- Needed: 5 a year, for the fixed base of an indoor robot arm. It carries the reducer on which the whole arm turns.
- Datum: upright axis, and the foot's top face at z = 0. The foot's land runs from 770 to 872 mm diameter, with twelve clearance holes for M20 on an 820 circle from 15°, and two 12 mm dowels on it at 0 and 180°.
- Reducer: its output face, 480 across, looks down at z = 295, with a pilot 300 × 8. It has 21 M20 threads in groups at 10, 155 and 298° from the front, seen from below: four on radius 210 (±5.5, ±16.5°) and three on radius 177 (0, ±12°). Its body above is up to 640 across. A 70 mm cable tube passes down the middle. Its oil drain, an M20 × 1.5 plug 60 mm in front of the axis, is reached from below.
- Guard ring on top at z = 435, eight M8 screws on an 840 circle, the first at 22.5°.
- Connector box at the rear, about 470 from the axis and centred at z = 185: four M8 screws at 230 × 240 and a 110 cable hole. It may lean 2°.
- Load: 70 kN m tilt, 30 kN m twist.

One casting can join the foot, the reducer's seat, the guard ring's land and the box's pad, so I use sand-cast ductile iron.

The wall is about 16 mm. As a ring of 0.44 m radius it sees 70,000 / (π × 0.44² × 0.016) = 7 MPa in tilt, away from the cable opening, so stiffness and pouring set the thickness rather than strength.

Inside, a deck takes the reducer. It is 36 mm thick right out to the wall. Its top is milled with a 300 mm pilot recess, and the 21 screws come from below onto a milled face. A 150 mm hole in the deck clears the cable tube and the drain plug, whose edge is 70 mm from the axis. The room above is 800 mm wide at the mouth, so the reducer's body goes in freely.

A deck of only 22 mm outside the reducer would be too weak. As a plate held at 418 mm radius and stiff within 254 mm, it would see about 0.72 × 70,000 / (0.418 × 0.022²) = 249 MPa in tilt, and common ductile iron yields at 250 MPa. At 36 mm throughout, only the reducer's 480 mm face stiffens the middle, and the 16 mm wall is too thin to keep the deck's edge from tilting. With the edge free to tilt, the deck sees about 1.17 × 70,000 / (0.418 × 0.036²) = 151 MPa, still below yield.

The outside tapers toward the top, and the rear pad leans 1.5°; both let the pattern draw.

The model, in FreeCAD:

```python
"""Drum. z = 0 is the foot's sole, 115 mm below the foot's top face; +x is the front."""

import FreeCAD as App
import Part
from FreeCAD import Vector
import math

X, Y, Z = Vector(1, 0, 0), Vector(0, 1, 0), Vector(0, 0, 1)
PITCH = {8: 1.25, 20: 2.5}
CLEAR = {20: 22}
STOCK = 4  # left on castings where they are machined
LEAD = 1  # lead-in chamfer
FIXTURE_D = 9  # holes by which a casting is screwed to the machine's plate


def face(origin, normal):
    """The plane of a face that looks along normal."""
    x_dir = Y if abs(normal.x) > 0.9 else X
    return App.Placement(Vector(*origin), App.Rotation(x_dir, normal.cross(x_dir), normal, "ZXY"))


def polar(r, angle):
    return (r * math.cos(math.radians(angle)), r * math.sin(math.radians(angle)))


def circle_of(d, count, start=0):
    return [polar(d / 2, start + 360 * k / count) for k in range(count)]


def corners(a, b, x=0, y=0):
    return [(x + i * a / 2, y + j * b / 2) for i in (-1, 1) for j in (-1, 1)]


def revolved(points):
    """A closed profile of (radius, height), turned about the plane's normal."""
    profile = Part.makePolygon([Vector(r, 0, z) for r, z in points + points[:1]])
    return Part.Face(profile).revolve(Vector(0, 0, 0), Z, 360)


def seat(plane, d, height, lead=0):
    """A machined round face on plane, with its wall up to height. lead chamfers the mouth of a fit."""
    r, h = d / 2, height
    mouth = [(r, h - lead), (r + lead, h)] if lead else [(r, h)]
    return [revolved([(0, 0), (r, 0)] + mouth + [(0, h)]).transformed(plane.toMatrix())]


def holes(plane, spots, d, depth, kind="drill"):
    """Holes from plane into the metal: "drill", "ream" or "tap" (depth of thread)."""
    # Diameter and depth of the drill
    drill_d, deep = d, depth
    if kind == "tap":
        drill_d, deep = round(d - PITCH[d] + 0.01, 1), depth + 3 * PITCH[d]
    elif kind == "ream":
        drill_d = round(d - 0.2, 1)
    point = drill_d / 2 / math.tan(math.radians(59))
    pilot = [(drill_d / 2, z) for z in sorted({-depth, -deep}, reverse=True)] if drill_d < d else []
    tool = revolved([(0, 0), (d / 2, 0), (d / 2, -depth)] + pilot + [(0, -deep - point)])
    places = [plane * App.Placement(Vector(x, y, 0), App.Rotation()) for x, y in spots]
    return [tool.transformed(place.toMatrix()) for place in places]


PILOT_H = 8
HUB_GROUPS = (10, 155, 298)  # the three screw groups of the large output flange
HUB_SPOTS = [polar(r, group + a) for group in HUB_GROUPS for r, angles in ((210, (-16.5, -5.5, 5.5, 16.5)), (177, (-12, 0, 12))) for a in angles]
REDUCER_FACE, REDUCER_PILOT = 162, 300
FOOT_H = 115
FOOT_BORE_D = 770
DRUM_R, DRUM_TOP_R, DRUM_TOP, DRUM_WALL = 458, 442, 550, 16
A1_FACE = 572
DECK_Z, DECK_T = A1_FACE - REDUCER_FACE, 36
PAD_X, PAD_W, PAD_TOP, PAD_DRAFT, CABLE_PORT_D, BOX_Z = 470, 280, 490, 1.5, 110, 300
BOX_AT = App.Placement(Vector(-PAD_X, 0, FOOT_H), App.Rotation(Y, PAD_DRAFT)) * face((0, 0, BOX_Z - FOOT_H), -X)  # x across, y down, z rearward
JOINT_R = 436  # the machined land between foot and drum
FOOT_FACE = face((0, 0, FOOT_H), -Z)
SCREW_FACE = face((0, 0, DECK_Z - DECK_T), -Z)
DRUM_WORK = [
    holes(face((0, 0, DECK_Z), Z), circle_of(660, 4, 45), FIXTURE_D, 50),  # fixture holes
    seat(FOOT_FACE, 2 * JOINT_R + 4, STOCK + 1),  # foot land
    holes(FOOT_FACE, circle_of(820, 12, 15), 20, 32, "tap"),  # drum screws
    holes(FOOT_FACE, circle_of(820, 2), 12, 21, "ream"),  # dowels
    seat(SCREW_FACE, 484, STOCK + 1),  # screw face
    seat(face((0, 0, DRUM_TOP), Z), 2 * JOINT_R + 4, STOCK + 1),  # guard ring land
    seat(face((0, 0, DECK_Z), Z), 500, STOCK + 1),  # reducer face
    seat(face((0, 0, DECK_Z - PILOT_H - 1), Z), REDUCER_PILOT, PILOT_H + 1, LEAD),  # reducer pilot
    holes(SCREW_FACE, HUB_SPOTS, CLEAR[20], DECK_T + 1),  # output screws
    holes(face((0, 0, DRUM_TOP), Z), circle_of(840, 8, 22.5), 8, 16, "tap"),  # guard ring screws
    holes(BOX_AT, corners(230, 240), 8, 16, "tap"),  # box screws
]


def pad_outline(z):
    """The cable box's pad at height z, with its two outer corners rounded."""
    lean = (z - FOOT_H) * math.tan(math.radians(PAD_DRAFT))
    x, y, r = -PAD_X + lean, PAD_W / 2 - lean, 12
    k = r * (1 - math.sqrt(0.5))
    a, b = Vector(x + r, -y, z), Vector(-380, -y, z)
    c, d = Vector(-380, y, z), Vector(x + r, y, z)
    e, f = Vector(x, y - r, z), Vector(x, -y + r, z)
    return Part.Wire([
        Part.LineSegment(a, b).toShape(),
        Part.LineSegment(b, c).toShape(),
        Part.LineSegment(c, d).toShape(),
        Part.Arc(d, Vector(x + k, y - k, z), e).toShape(),
        Part.LineSegment(e, f).toShape(),
        Part.Arc(f, Vector(x + k, -y + k, z), a).toShape(),
    ])


def drum_casting():
    low, high, bore, inside = FOOT_H - STOCK, DRUM_TOP + STOCK, FOOT_BORE_D / 2, DRUM_R - DRUM_WALL
    body = revolved([(0, low - 50), (bore - 6, low - 50), (bore - 2, low), (JOINT_R - 1, low), (JOINT_R, FOOT_H + 2), (DRUM_R, FOOT_H + 2), (DRUM_TOP_R, DRUM_TOP - 2),
                     (JOINT_R, DRUM_TOP - 2), (JOINT_R - 1, high), (398, high), (394, high + 40), (0, high + 40)])
    pad = Part.makeLoft([pad_outline(FOOT_H + 2), pad_outline(PAD_TOP)], True, True)
    body = body.fuse(pad).removeSplitter()
    under, over = DECK_Z - DECK_T - STOCK, DECK_Z + STOCK  # the deck keeps its full thickness out to the wall
    room = revolved([(0, low - 60), (bore, low - 60), (bore, FOOT_H + 38), (inside - 14, FOOT_H + 44), (inside - 2, FOOT_H + 60), (inside - 9, under - 12), (inside - 24, under), (75, under),
                     (75, over), (242, over), (254, under + DECK_T), (inside - 24, under + DECK_T), (inside - 11, over + 6), (inside - 15, DRUM_TOP - 40), (400, DRUM_TOP - 26), (400, high + 50), (0, high + 50)])
    port = Part.makeCylinder(CABLE_PORT_D / 2, 140, Vector(0, 0, -120)).transformed(BOX_AT.toMatrix())
    return body.cut(room).cut(port)


result = drum_casting()
for tools in DRUM_WORK:
    result = result.cut(tools)
result = result.removeSplitter()

Part.show(result)
```
